This part is the pivot of a welding robot's wrist: it joins the moving wrist body to its ring gear and turns in the fixed forearm. Distances run from the wrist's mounting face toward the gear.

- Wrist body, aluminium: a wall about 7 mm thick, with a 14 mm bore and six M5 threads on a 26 mm circle.
- Lip seal, 45 mm bore: from 1.5 to 5.5 mm.
- Two angular-contact bearings, 40 × 52 × 7 mm: from 6 to 13 and from 15 to 22 mm. Their outer rings are pressed into the forearm, against a 2 mm wall between them; their inner rings slide on the hub.
- Shims of 40 mm bore, nominally 0.5 mm, outside each bearing.
- Ring gear: seats at 22.5 mm, with a 14 mm bore, a 4 mm web and six holes matching the wrist's.

Peak torque is 34 N m, with 10 N m of tilting moment. The drive runs in grease and reverses constantly. No cables pass through. Make 2,000 a year.

Since nothing passes through, the hub can be solid, and every surface that matters is round about one axis. It is turned from tempered 42CrMo4 bar; the journal and seal land are ground.

The seal land is 45 mm across and 5.5 mm long. Its step to the 40 mm journal supports the first shim. In a plain corner, grinding would leave a radius; one of 0.3 mm would hold the close-fitting shim off the step by 0.1 mm or more, and upset preload and backlash. So the journal has a groove 1 mm wide and 0.3 mm deep right beside the step, where the grinding wheel runs out. The shim lies over this groove and may sit about 0.3 mm off centre, but it still bears flat on the step. The journal is 17 mm long: two 7 mm bearings, the 2 mm between them and two 0.5 mm shims. Changing the shims sets preload and moves the ring gear for backlash.

A 13.96 mm pilot at each end centres wrist and gear in their 14 mm bores. Six 5.5 mm holes run right through, so one set of long M5 screws clamps gear, hub and wrist together. At 7 kN each, friction holds 6 × 7,000 × 0.12 × 0.013 = 65 N m, nearly twice the peak. The holes keep about 4 mm of steel under the journal.

CAD program (CadQuery, mm):

```python
"""J5 hub."""

import cadquery as cq

LEAD = 0.5
SLIP = 0.04
SHIM = 0.5  # chosen at assembly from 0.3 to 0.7
CLEAR = {3: 3.4, 4: 4.5, 5: 5.5, 6: 6.6, 8: 9, 10: 11, 16: 18}

B7808 = (40, 52, 7)
J5_SEAL = (45, 55, 4)
CHEEK_FLOOR = -52
HUB_SCREWS, HUB_PILOT, HUB_Y, HUB_SHOULDER = (26, 6), 14, -30, -36
HUB_L = HUB_Y - CHEEK_FLOOR + SHIM
HUB_STEP = HUB_Y - HUB_SHOULDER - SHIM
RELIEF_W, RELIEF_DEPTH = 1, 0.3  # the grinding wheel's run-out beside the step

# a shim on each side of its bearings sets their preload and the ring gear's backlash
pilot = (
    cq.Workplane("XY", origin=(0, 0, -5))
    .circle((HUB_PILOT - SLIP) / 2)
    .extrude(5 + HUB_L + 3.5)
    .edges("%CIRCLE")
    .chamfer(LEAD)
)
shoulder = (
    cq.Workplane("XY")
    .circle(J5_SEAL[0] / 2)
    .extrude(HUB_STEP)
    .edges("%CIRCLE")
    .chamfer(LEAD)
)
seat = (
    cq.Workplane("XY")
    .circle(B7808[0] / 2)
    .extrude(HUB_L)
    .faces(">Z")
    .edges()
    .chamfer(LEAD)
)
# the seat starts inside the shoulder, clear of its chamfers
seat = seat.intersect(
    cq.Workplane("XY", origin=(0, 0, HUB_STEP / 2)).circle(J5_SEAL[0]).extrude(HUB_L)
)

relief = (
    cq.Workplane("XY", origin=(0, 0, HUB_STEP))
    .circle(J5_SEAL[0] / 2)
    .circle(B7808[0] / 2 - RELIEF_DEPTH)
    .extrude(RELIEF_W)
)

hub = (
    shoulder.union(seat)
    .union(pilot)
    .cut(relief)  # lets the first shim lie flat on the step
    .copyWorkplane(cq.Workplane("XY", origin=(0, 0, HUB_L)))
    .polarArray(HUB_SCREWS[0] / 2, 0, 360, HUB_SCREWS[1])
    .hole(CLEAR[5], HUB_L + 1)
)

result = hub
```
